We need the top platform of a small robot car, which carries computer, sensors and payload. Positions are in mm from the middle of the rear axle, x forward, y left.

- Four posts, M3: (-29.5, ±49.5), (171, ±31.5)
- Computer, M2.5: (-16, -24), (-16, 34), (70, -24), (70, 34)
- Circuit board standoff, M2.5: (19.5, 52.5)
- Lidar stand, M3: three on a 31 mm circle round (117, 0), the first straight ahead
- Camera hinges, M2.5: (177.3, ±31.5)
- A grommet for a 36 x 10 slot in 2 mm sheet, across the car at (-25, 6), for motor and battery leads
- The servo's lead and plug come up near (97, 7)

Users bolt a 3 kg payload at x = 83, and a hand may press 100 N anywhere. A lithium battery lies 5 mm below, from x = 31.5 to 93.5 and y = -49.3 to 49.3. The computer's screws go in from below, with heads 1.4 mm high. Users also want plenty of spare holes. Indoor use, 2,000 a year.

The grommet asks for 2 mm sheet, so the question is whether 2 mm is strong enough over the 200 mm between rear and front posts. In aluminium 6061-T6 it is.

The weakest section is at x = 100, where the 28 x 12 mm slot for the servo's lead and the holes of two middle posts leave 58 mm of width. Even if the middle posts carried nothing, hand and payload together would make 5,780 N mm there, and 5,780 / 38.6 = 150 MPa against a yield of 276. The slot's round ends keep the local peak down.

Stiffness is the weaker side, and it is why the deck has middle posts. On the other four alone, with the hand near mid-span and about 95 mm of metal across the deck on average, it would sag 130 x 200.5³ / (48 x 69,000 x 63) = 5.0 mm, taken as hinged at the posts. The computer's screw heads at (70, -24) and (70, 34) leave only 3.6 mm above the battery, so they would be pressed 1.4 mm into it.

So two more M3 posts, the same as the other four, run down to the lower deck just ahead of the battery at (100, ±36). They cut the longest span to 129.5 mm and the sag to 1.4 mm, which leaves 2.2 mm between screw heads and battery. The lower deck's designer is asked for 3.4 mm holes at the same two places.

The outline is 114 mm wide over the computer and tapers to 80 mm at the nose, which still holds the front posts and camera hinges. Laser cutting makes the many 3 mm spare holes in the same pass as the outline. Anodising finishes it.

The part in build123d (millimetres):

```python
"""Upper deck."""

from build123d import *

LIDAR_X = 117
M2, M25, M3, M4 = 2, 2.5, 3, 4
CLEAR = {M2: 2.2, M25: 2.7, M3: 3.4, M4: 4.3}
SHEET = 2
DECK_REAR, DECK_FRONT, DECK_Y, NOSE_Y = -34.5, 191.5, 57, 40
REAR_POST, MIDDLE_POST, FRONT_POST = (-29.5, 49.5), (100, 36), (171, 31.5)  # the middle posts keep the deck off the battery
UPPER_OUTLINE = [(DECK_REAR, DECK_Y, 5), (68, DECK_Y, 10), (116, NOSE_Y + 1, 10), (DECK_FRONT, NOSE_Y, 14)]  # x, y, corner radius
SPARE_SLOTS = [(2.5, 43, 24, 12, 0), (2.5, -38, 24, 12, 0), (36, 0, 27, 11, 90)]  # x, y, length, width, angle
SERVO_SLOT = (100, 0, 28, 12, 90)
REAR_SLOT = (-25, 6, 36, 10, 90)
SENSOR_TIE_HOLES, CAMERA_TIE_HOLES, STEERING_TIE_HOLES = [(81, 19.5), (79.5, 29.5)], [(145, 19.5), (142, 28.5)], [(77.5, 35.5), (90.5, 35.5)]
NOSE_HOLE, TAIL_HOLE = (181, 0, 7), (-21, -36, 8)
SPARE_D = 3
UPPER_PAIRS = [(-25.5, 53.5), (-26, 45), (-30, 41), (27.5, 45), (32, 30), (32, 22.5), *STEERING_TIE_HOLES, *SENSOR_TIE_HOLES, (90, 44),
               (94.5, 21), (106.5, 18), (123.5, 32.5), (132.5, 35), (145, 35), *CAMERA_TIE_HOLES, (136, 6), (146.5, 6), (172, 21), (184.5, 21)]
UPPER_SINGLES = [(62, 13.5), (78, 14), (90.5, 14), (78, -4.5), (90.5, -4.5), (61, -31), (63, -46), (72, -35), (22, -53), (24, -22.5), (24, -33), (27.5, -40),
                 (-14.5, -40), (-24, 41), (18, 41), (71, 24.5), (148.5, 14.5), (174, 0), (175.5, -14)]
UPPER_WIDE_PAIRS = [(73.5, 46.5, 6), (-16.5, 50.5, 4.2), (75, 21, 4.2)]
UPPER_SLOT_PAIRS = [(134, 21, 6, 3, 0)]
COMPUTER_X = 27
COMPUTER_Y = 5
COMPUTER_HOLE_X, COMPUTER_HOLE_Y = 43, 29
DECK_STANDOFF = (19.5, 52.5)
STAND_LEGS = 3
STAND_PCD = 31
FOOT_SCREW_X = 177.3
X = Vector(1, 0, 0)
SIDES = (1, -1)  # left, right


def pairs(points):
    """Each row on the left and on the right."""
    return [(x, s * y, *rest) for x, y, *rest in points for s in SIDES]


def rounded(corners):
    """A polygon of (x, y, radius) corners."""
    with BuildSketch(mode=Mode.PRIVATE) as outline:
        with BuildLine():
            Polyline([c[:2] for c in corners], close=True)
        make_face()
        for x, y, radius in corners:
            fillet(outline.vertices().sort_by_distance((x, y, 0))[0], radius)
    face = outline.face()
    return face if face.normal_at().Z > 0 else -face


def symmetric(left_half):
    return rounded(left_half + [(x, -y, r) for x, y, r in reversed(left_half)])


def openings(holes=(), slots=()):
    """Round holes (x, y, d) and slots (x, y, length, width, angle)."""
    with BuildSketch(mode=Mode.PRIVATE) as cut:
        for x, y, d in holes:
            with Locations((x, y)):
                Circle(d / 2)
        for x, y, length, width, angle in slots:
            with Locations((x, y)):
                SlotOverall(length, width, rotation=angle)
    return cut.sketch


def sized(points, d):
    return [(x, y, d) for x, y in points]


def polar(diameter, count, start=0):
    return [tuple((X * diameter / 2).rotate(Axis.Z, start + 360 * k / count))[:2] for k in range(count)]


POSTS = pairs([REAR_POST, MIDDLE_POST, FRONT_POST])
COMPUTER_HOLES = pairs([(-COMPUTER_HOLE_X, COMPUTER_HOLE_Y), (COMPUTER_HOLE_X, COMPUTER_HOLE_Y)])
COMPUTER_BOLTS = [(COMPUTER_X + x, COMPUTER_Y + y) for x, y in COMPUTER_HOLES]
STAND_HOLES = polar(STAND_PCD, STAND_LEGS)
STAND_BOLTS = [(LIDAR_X + x, y) for x, y in STAND_HOLES]
FOOT_BOLTS = pairs([(FOOT_SCREW_X, FRONT_POST[1])])

with BuildPart() as deck:
    with BuildSketch():
        add(symmetric(UPPER_OUTLINE))
        add(openings(sized(POSTS + STAND_BOLTS, CLEAR[M3]) + sized(COMPUTER_BOLTS + FOOT_BOLTS + [DECK_STANDOFF], CLEAR[M25])), mode=Mode.SUBTRACT)
        add(openings([NOSE_HOLE, TAIL_HOLE], SPARE_SLOTS + [SERVO_SLOT, REAR_SLOT]), mode=Mode.SUBTRACT)
        add(openings(sized(pairs(UPPER_PAIRS) + UPPER_SINGLES, SPARE_D) + pairs(UPPER_WIDE_PAIRS), pairs(UPPER_SLOT_PAIRS)), mode=Mode.SUBTRACT)
    extrude(amount=SHEET)

result = deck.part
```
